Design the fixed toothed wheel round which a robot's tower drives itself. A motor on the tower carries a 24-tooth HTD 3M pulley. Its 9 mm belt runs round your wheel, and we want 7.5 to 1.

Take the wheel's seat on the base as z 0, on the tower's axis. The seat is flat out to 178 mm diameter. A spigot of 131.85 mm diameter stands 2 mm above it, and four M4 threads lie on a 150 mm circle. Inside the spigot a bearing ring of 120 mm diameter turns. The belt's middle runs at z 5, and the turntable's underside is at z 13.

The motor gives 0.6 N m, so the wheel must pass 4.5 N m to the base. The space is covered and dry. Quantity: 200 a year.

7.5 x 24 gives 180 teeth and an outside diameter of 171.1 mm. For 200 a year the wheel is cut from 12 mm 6061-T6 plate, with no gear cutter. The belt's round grooves are drilled at 1.9 mm, with their centres 0.3 mm inside the rim. Milling the outline then opens them and rounds the tooth tips to 0.35 mm.

The wheel is 9.8 mm high for the 9 mm belt. It has no flange, because the base's seat extends beyond the belt and keeps it from dropping.

The 132 mm bore fits over the spigot and centres the teeth. Four M4 screws share 4.5 N m at 75 mm radius, 15 N each. Their heads sit in 7.5 mm counterbores, 4.3 mm deep, so they stay below the top face.

The model, in CadQuery:

```python
"""Base wheel. Here z counts from the base's underside, so the wheel's seat, the brief's z 0, is at z 17."""

from math import pi
import cadquery as cq

SEAT_Z = 17
PITCH, GROOVE_D, GROOVE_DEPTH, TOOTH_R = 3, 1.9, 1.25, 0.35
BASE_TEETH = 180
BASE_WHEEL_Z = (SEAT_Z, SEAT_Z + 9.8)
BASE_WHEEL_BORE = 132
SCREW_R, SCREW_GRIP = 75, 5.5
CLEARANCE, RECESS_D = 4.5, 7.5


def tip_r(teeth):
    return teeth * PITCH / (2 * pi) - 0.38


def toothed(teeth):
    """HTD 3M: round grooves, which flare out over the rounded tips of the teeth."""
    return (
        cq.Sketch()
        .circle(tip_r(teeth))
        .parray(tip_r(teeth) - GROOVE_DEPTH + GROOVE_D / 2, 0, 360, teeth)
        .circle(GROOVE_D / 2, mode="s")
        .reset()
        .vertices()
        .fillet(TOOTH_R)
        .reset()
    )


height = BASE_WHEEL_Z[1] - BASE_WHEEL_Z[0]

wheel = (
    cq.Workplane("XY", origin=(0, 0, BASE_WHEEL_Z[0]))
    .placeSketch(toothed(BASE_TEETH))
    .extrude(height)
    .faces(">Z")
    .workplane(origin=(0, 0, 0))
    .hole(BASE_WHEEL_BORE)
    .faces(">Z")
    .workplane(origin=(0, 0, 0))
    .polarArray(SCREW_R, 0, 360, 4)
    .cboreHole(CLEARANCE, RECESS_D, height - SCREW_GRIP)
)

result = wheel
```
